A 5 mm round lead leaves a plastic cap through an arch-shaped outlet, and water jets must not follow it in; the yearly need is 120,000. Measured from the cap's seat and inward from its front, the lead's centre is 4.7 up, and a flat gasket 1.5 thick lies on the seat, pressed to 1.2 under the cap's wall. From the seat up, the cap's front leans inward by up to 5°. The outlet is 6.8 wide with a half-round top through a 1.8 wall, then widens to 7.4 up to 3.4 inside, and a metal ferrule on the lead starts at 3.3.

The seal has to press on the lead inside, the arch outside and the gasket below, all at once. I mould a block of NBR in the outlet's own shape and make it oversize.

The bore is 4.5 on a 5 mm lead, so it grips by 0.5. The neck is 7.2 wide in the 6.8 arch and the collar 7.8 in the 7.4 space, both 0.4 tight. The foot is flat at 1.2 and stands on the gasket, whose free top is at 1.5, so these two are 0.3 tight. About 1.3 mm of rubber is left between bore and outside to take the squeeze.

The collar fills the space from 1.8 to 3.3. Squeezed to 7.4 there, it is still 0.3 wider than the arch on each side, so the grommet can't be drawn out through the wall, and the ferrule backs it from behind. The front face lies 0.6 inside the cap's front at the seat. Where the front leans in by 5°, the rubber stands 0.1 proud at the arch's top, and 1.1 of wall still grips the neck there.

Every section runs along the bore and widens once, so a simple two-part mould opens along it.

CAD program (CadQuery, mm):

```python
"""Grommet."""

import cadquery as cq

CAP_WALL = 1.8
GASKET_RECESS = 1.2
LEAD_H = 4.7
ARCH_W = 6.8
COLLAR_W = 7.4
GROMMET_FACE, GROMMET_END, GROMMET_BORE, GROMMET_SQUEEZE = 0.6, 3.3, 4.5, 0.4  # ends behind the foot of the cap's wall; bore and outside each 0.4 to 0.5 tight


def arch(width, foot, offset):
    """The outline of a lead's outlet, upright in the plane of a cap's wall."""
    return (
        cq.Workplane("XZ")
        .workplane(offset=offset)
        .moveTo(-width / 2, LEAD_H)
        .lineTo(-width / 2, foot)
        .lineTo(width / 2, foot)
        .lineTo(width / 2, LEAD_H)
        .threePointArc((0, LEAD_H + width / 2), (-width / 2, LEAD_H))
        .close()
    )


body = arch(ARCH_W + GROMMET_SQUEEZE, GASKET_RECESS, GROMMET_FACE).extrude(GROMMET_END - GROMMET_FACE)
collar = arch(COLLAR_W + GROMMET_SQUEEZE, GASKET_RECESS, CAP_WALL).extrude(GROMMET_END - CAP_WALL)

result = (
    body.union(collar)
    .faces("<Y")
    .workplane(origin=(0, 0, LEAD_H))
    .hole(GROMMET_BORE)
)
```
